- A worm wheel, 36 across, enters its gear case through a 38 mm bore. This part then fills that bore and carries the wheel shaft's lower bearing.
- Datum: the case's lower face, z = 0, on the shaft axis.
- Case: bore 38 H7, 12 deep.
- Bearing: 10 x 26 x 8, from z -2 to 6, its outer ring held tight.
- Housing below: a seat 38.07 across and 2.1 deep, which centres the case.
- Inside, a sleeve 14 across turns with the shaft; the wheel's hub starts at z 13.5.
- Load at the motor's peak: about 150 N sideways and 110 N along the shaft.
- Worm gear grease above it; it must not work loose.
- 200 pieces a year.

Everything here is round and concentric, so the cap is turned from 6061-T6 bar, with its rim and bearing seat cut in one chucking. Aluminium matches the case's expansion and keeps the press fit.

The rim is 38.04 js7, which gives a press of 0.003 to 0.053 in the case's H7 bore, without screws. The loosest pair would barely hold, so the rim is pressed in with retaining compound. The cap is 14 high: 12 fill the case's bore and 2 stand out to centre it in the housing below, with 0.03 of play. Its top ends at z 12, 1.5 short of the turning hub.

The bearing seat is 26 across and 8 deep, so the ring lies flush with the lower face. Above it the bore narrows to 22. That leaves a 2 mm shoulder for the ring and 4 all round the sleeve.

Pressing the cap in squeezes the seat. It is therefore turned to JS7 and, at the middle of the press, closes by about 0.01, to M7 on the bearing. From the loosest press to the tightest it closes by 0.001 to 0.02. The loosest set can thus leave the ring 0.019 of play, so the ring gets retaining compound too. The cap stays bare, because a coating would change both fits.

The part in build123d (millimetres):

```python
"""Bearing cap. Its lower face lies on z = 0 here, which is z = -2 from the case's lower face."""

from build123d import *

LEAD_IN = 0.3
TIGHT = 0.04
B6000 = (10, 26, 8, 15.1)
ROOF_BORE = 22
CAP_D = 38
CAP_H = 14
UP = (0, 0, 1)
DOWN = (0, 0, -1)
BELOW = (Align.CENTER, Align.CENTER, Align.MAX)


def facing(point, way):
    """A place at the point, with its z along the way."""
    return Location(Plane(origin=point, z_dir=way))


def on_z(z, points, way=UP):
    return [facing((u, v, z), way) for u, v in points]


def bore(places, d, depth):
    with Locations(*places):
        Cylinder(d / 2, depth, align=BELOW, mode=Mode.SUBTRACT)


def seat(places, d, depth, lead_in=LEAD_IN):
    """A bore that fits, with its lead-in."""
    bore(places, d, depth)
    with Locations(*places):
        Cone(d / 2, d / 2 + lead_in, lead_in, align=BELOW, mode=Mode.SUBTRACT)


def ring(inside, outside, height, edge=0):
    with BuildPart() as part:
        with BuildSketch():
            Circle(outside / 2)
            Circle(inside / 2, mode=Mode.SUBTRACT)
        extrude(amount=height)
        if edge:
            chamfer(part.edges().filter_by(GeomType.CIRCLE), edge)
    return part.part


with BuildPart() as cap:
    add(ring(ROOF_BORE, CAP_D + TIGHT, CAP_H, LEAD_IN))
    seat(on_z(0, [(0, 0)], DOWN), B6000[1], B6000[2])  # JS7; it closes to about M7 on the bearing as the cap is pressed into the case

result = cap.part
```
